On the roof of a driverless truck, a small plate carries a radio and a plastic cover with a beacon, about 1 kg in all, above a navigation laser. Count from the middle of the cover, x along the truck and y across. The cover is 144 x 224 mm inside with 12 mm corners, and is held through its two short sides at x = 0, 5 mm above its rim, which is level with the plate's underside. Three 12 mm pillars with M6 threads stand under the plate at (-55, ±90) and (55, 0). The radio's foot lies on top and takes M5 screws at (20, ±60), and two cables, the radio's and the beacon's, come up at (-52, 0) in one bush for a 22 mm hole. It works indoors, with the truck's vibration; 100 a year.

Little load acts here, so the threads decide the thickness. I cut the plate from 10 mm S355 by laser and powder-coat it.

It measures 143.4 x 223.4 mm with 12 mm corners, which leaves 0.3 mm all round inside the cover. The plate itself thus centres the cover, and the cover's screws go into M4 threads, 12 deep, in the middle of its two short edges. There the 10 mm leaves 3 mm of steel above and below each thread.

Three 6.6 mm holes sit over the pillars. Two M5 threads through the plate hold the radio, so there are no nuts above the laser. The 22 mm hole takes the cables' bush.

The model, in FreeCAD:

```python
"""Head plate."""

import FreeCAD as App
import Part
from FreeCAD import Vector

NECK = 22
HEAD_X = 1440
HEAD_SIZE = (150, 230, 92)
HEAD_WAY_X = HEAD_X - 52
HEAD_PILLARS = [(HEAD_X - 55, -90), (HEAD_X - 55, 90), (HEAD_X + 55, 0)]
BUSH_HOLE = 22
PITCH = {3: 0.5, 4: 0.7, 5: 0.8, 6: 1, 8: 1.25, 10: 1.5, 12: 1.75, 16: 2, 20: 2.5, NECK: 1.5, 24: 3}
SIDES = (-1, 1)


def tapped(d, start, way, depth):
    """A blind thread, with the core hole and the drill's point below it."""
    pitch = PITCH[d]
    core, end = (d - pitch) / 2, depth + 2 * pitch
    return [
        Part.makeCylinder(d / 2, depth, start, way),
        Part.makeCylinder(core, end, start, way),
        Part.makeCone(core, 0, 0.6 * core, start + way * end, way),
    ]


def plate(w, l, t, r, holes=()):
    """A flat piece about its middle plane. holes: (diameter, places)."""
    part = Part.makeBox(w, l, t, Vector(-w / 2, -l / 2, -t / 2))
    corners = [e for e in part.Edges if e.BoundBox.ZLength > t / 2]
    part = part.makeFillet(r, corners)
    tools = [Part.makeCylinder(d / 2, 2 * t, Vector(x, y, -t)) for d, places in holes for x, y in places]
    return part.cut(tools)


w, l, _ = HEAD_SIZE
part = plate(w - 2 * 3.3, l - 2 * 3.3, 10, 12,
             [(6.6, [(x - HEAD_X, y) for x, y in HEAD_PILLARS]),
              (5, [(20, s * 60) for s in SIDES]),
              (BUSH_HOLE, [(HEAD_WAY_X - HEAD_X, 0)])])
for s in SIDES:
    part = part.cut(tapped(4, Vector(0, s * (l / 2 - 3.3), 0), Vector(0, -s, 0), 12))

result = part.removeSplitter()
Part.show(result)
```
